The sprung bumper of a round floor robot is hung over the body from above. This part closes its lower edge and stops it lifting off.

Heights are from the floor; positions are from the robot's centre.
- Bumper: front half, outer radius 175 mm, lower edge at 22.5 mm. It moves 4 mm rearward.
- It has posts for 2.2 mm screws at 88 mm to each side and 143.3 mm ahead, and at 165.3 mm to each side and 32 mm ahead.
- Body: outer radius 163.5 mm in front, hollowed to 160.5 mm behind the two front screw posts to give them room as the bumper moves. Its underside has a ledge at 19.5 mm, reaching inward to radius 153 mm in front and 159 mm at the sides.
- Three downward sensors at radius 157 mm, straight ahead and 56.5° to each side, have windows 19 mm long and 6.6 mm wide radially. They must see the floor at both ends of the travel.
- Two side brushes turn below the ring, 98.5 mm to each side and 98.5 mm ahead. Their arms reach out 22.5 mm.
- Keep 15 mm of ground clearance.
- Knocks and scuffing; flame-retardant plastic required.
- 100,000 a year.

Since the bumper goes on from above, something has to be added from below to hold it down. I make that a separate half ring in PC-ABS V0, fixed by four screws whose heads sit in recesses.

In section it is a bent strip. The outer part meets the bumper at 22.5 mm, and a hook runs inward to radius 162.3 mm. That puts it 1.2 mm under the body, with 0.2 mm of air below the ledge so that it slides freely.

The hook is 2.3 mm thick from its inner edge to its root, at radius 167.8 mm. For that, its underside stays at 17 mm out to radius 168.5 mm and only then rises to the corner at 171.5 mm. If it rose to that corner straight from the inner edge, only 0.7 mm would be left at the root, with a tenth of the bending strength.

Pushed in, the hook's front edge would come to 158.3 mm and cover part of the front sensor's window, which ends at 160.3 mm. So I notch the hook there out to 167.3 mm, and out to 168 mm at the side sensors. About 7 mm of ring is left outside each notch. Low skids beside the side notches reach down to 16.6 mm and touch an obstacle before the thinner ring does. The hook is also cut back to 25 mm from each side brush's axis.

The model, in FreeCAD:

```python
"""Bumper rim."""

import math
import FreeCAD as App
import Part
from FreeCAD import Vector

DRAFT = 0.6
TRIM_CLEAR = 2.5
BUMPER_R = 175
LEDGE = 19.5
BRUSH = (98.5, -98.5)
BUMPER_Z = 22.5
BUMPER_END = (-13, -2)
RIM_R = 162.3
RIM_RELIEF = 50
RIM_SCREWS = [(88, -143.3), (165.3, -32)]
DROP_ANGLES = (0, 56.5, -56.5)

ORIGIN = Vector(0, 0, 0)
X_AXIS = Vector(1, 0, 0)
Z_AXIS = Vector(0, 0, 1)


def outline(points):
    """A polygon face."""
    return Part.Face(Part.makePolygon(points + points[:1]))


def rect(x0, x1, y0, y1, z, r):
    """A rectangular wire at height z, with corners of radius r."""
    return Part.Wire([
        Part.makeLine(Vector(x0 + r, y0, z), Vector(x1 - r, y0, z)),
        Part.makeCircle(r, Vector(x1 - r, y0 + r, z), Z_AXIS, 270, 360),
        Part.makeLine(Vector(x1, y0 + r, z), Vector(x1, y1 - r, z)),
        Part.makeCircle(r, Vector(x1 - r, y1 - r, z), Z_AXIS, 0, 90),
        Part.makeLine(Vector(x1 - r, y1, z), Vector(x0 + r, y1, z)),
        Part.makeCircle(r, Vector(x0 + r, y1 - r, z), Z_AXIS, 90, 180),
        Part.makeLine(Vector(x0, y1 - r, z), Vector(x0, y0 + r, z)),
        Part.makeCircle(r, Vector(x0 + r, y0 + r, z), Z_AXIS, 180, 270),
    ])


def block(x0, x1, y0, y1, z0, z1, draft=0, r=1):
    """A block with round corners; it narrows from z0 to z1 by the draft."""
    foot = rect(x0, x1, y0, y1, z0, r)
    if not draft:
        return Part.Face(foot).extrude(Vector(0, 0, z1 - z0))
    inset = abs(z1 - z0) * tan(draft)
    end = rect(x0 + inset, x1 - inset, y0 + inset, y1 - inset, z1, r - inset)
    return Part.makeLoft([foot, end], True, True)


def post(x, y, d, z0, z1, draft=DRAFT):
    """A round boss, d across at z0, that narrows toward z1."""
    length = z1 - z0
    return Part.makeCone(d / 2, d / 2 - length * tan(draft), length, Vector(x, y, z0))


def pin(x, y, d, z0, z1):
    return Part.makeCylinder(d / 2, z1 - z0, Vector(x, y, z0))


def turned(profile):
    """A profile of (radius, z) points, revolved about the Z axis."""
    return outline([Vector(x, 0, z) for x, z in profile]).revolve(ORIGIN, Z_AXIS, 360)


def both(*shapes):
    """The shapes and their mirror images on the other side of the robot."""
    return [*shapes, *(s.mirror(ORIGIN, X_AXIS) for s in shapes)]


def tan(degrees):
    return math.tan(math.radians(degrees))


under, hook = LEDGE - 2.5, LEDGE - 0.2
# the underside stays flat to beyond the hook's root at 167.8, so that the root is as thick as the edge
section = [(RIM_R, under), (168.5, under), (171.5, 19.6), (BUMPER_R - 0.5, BUMPER_Z - 0.6), (BUMPER_R - 0.5, BUMPER_Z), (170.5, BUMPER_Z), (168.3, hook + 1.2), (167.8, hook), (RIM_R, hook)]
part = turned(section)
ends = [(-180, BUMPER_END[0] - 20), (-173.8, BUMPER_END[0]), (-172, -0.7), (-161, -6), (161, -6), (172, -0.7), (173.8, BUMPER_END[0]), (180, BUMPER_END[0] - 20), (180, 180), (-180, 180)]
part = part.cut(outline([Vector(x, y, 10) for x, y in ends]).extrude(Vector(0, 0, 20)))

# skids beside the side sensors, and the screw bosses
skids = [block(-w, w, -171.2, -inner, 20.4, low, 20, r=1.6).rotated(ORIGIN, Z_AXIS, a)
         for a, w, inner, low in ((49.2, 2.3, 163.2, 16.6), (63.8, 2.3, 163.2, 16.6), (69.5, 9, 164.6, 16.6))]
groove = turned([(160, hook - 0.15), (168.6, hook - 0.15), (170.3, 21), (160, 21)])
part = part.fuse(both(*(s.cut(groove) for s in skids))).removeSplitter()
part = part.fuse(both(*(post(x, y, 6.4, hook - 0.4, BUMPER_Z) for x, y in RIM_SCREWS))).removeSplitter()

drops = [block(-16.5, 16.5, -168, -150, 10, 30, r=2).rotated(ORIGIN, Z_AXIS, a) for a in DROP_ANGLES[1:]]
screws = [s for x, y in RIM_SCREWS for s in (pin(x, y, 4.6, 10, BUMPER_Z - 2), pin(x, y, TRIM_CLEAR, 10, 30))]
part = part.cut([block(-14, 14, -167.3, -150, 10, 30, r=2), *drops, *both(pin(*BRUSH, RIM_RELIEF, 10, 30), *screws)])

result = part.removeSplitter()
Part.show(result)
```
